Two members of a server slide move 410 mm along each other and need a soft stop at both ends. Take the pin that carries this piece as the datum.

- That pin is 10 mm across and 3 mm high, on the upper member's flat web. The lower web lies 5.6 mm away.
- Two pins of the same size stand on the lower web. At one end of the stroke a pin's centre comes to rest 18 mm behind the datum, at the other end 18 mm in front.
- The upper member's walls are 22 mm apart.
- Each stop takes 20 kg, half of the load on the pair of slides, at 0.4 m/s, which is 1.6 J.
- At the rear pin the piece must also hold the members together, by about 15 N, so that another stage of the slide opens first.
- No separate fastener. 100,000 a year, indoors.

One moulded block can cushion both ends and grip the pin. It is TPU of 50 Shore D, springy enough to snap over a pin and tough enough for the blows.

A blind hole 3 mm deep and 9.8 mm across presses onto the 10 mm pin. The block is 5.2 mm high, so the webs shut it in with 0.4 mm to spare and it can't climb off. It is 19.4 mm wide, clear of the walls.

There are 8 mm of material between the carrying pin and either stop pin. In front the block ends flat. At the rear it has a 10 mm round seat behind jaws 8 mm apart, so the pin has to spread them by 2 mm going in or out. A flared mouth leads it in. I estimate the grip at 17 N and the stop force near 0.95 kN at 0.4 m/s, or 1.2 kN at 0.5 m/s; both need testing.

The part in CadQuery (millimetres):

```python
"""Buffer."""

from math import sqrt
import cadquery as cq

PIN = 10
PIN_H = 3
BUFFER_W, BUFFER_H, CUSHION, JAW_L, JAW_GAP = 19.4, 5.2, 8, 8, 8
PIN_STEP = PIN + CUSHION

# TPU of 50 Shore D, about its pin. It cushions both ends of the upper member's stroke; its jaws
# hold the rear pin, so another stage of the slide opens first
end, throat = PIN_STEP + JAW_L, PIN_STEP + sqrt(PIN ** 2 - JAW_GAP ** 2) / 2 + 0.5
mouth = [(PIN_STEP, JAW_GAP / 2), (throat, JAW_GAP / 2), (end + 1, PIN / 2 + 2)]
buffer = (
    cq.Workplane("XY", origin=(PIN / 2 - PIN_STEP, 0, -BUFFER_H))
    .box(end + PIN_STEP - PIN / 2, BUFFER_W, BUFFER_H, centered=(False, True, False))
    .edges("|Z")
    .fillet(2)
    .cut(cq.Workplane("XY").moveTo(PIN_STEP, 0).circle(PIN / 2).extrude(-BUFFER_H))
    .cut(
        cq.Workplane("XY")
        .polyline([(x, -y) for x, y in mouth] + mouth[::-1])
        .close()
        .extrude(-BUFFER_H)
    )
    .cut(cq.Workplane("XY").circle(PIN / 2 - 0.1).extrude(-PIN_H))
)

result = buffer
```
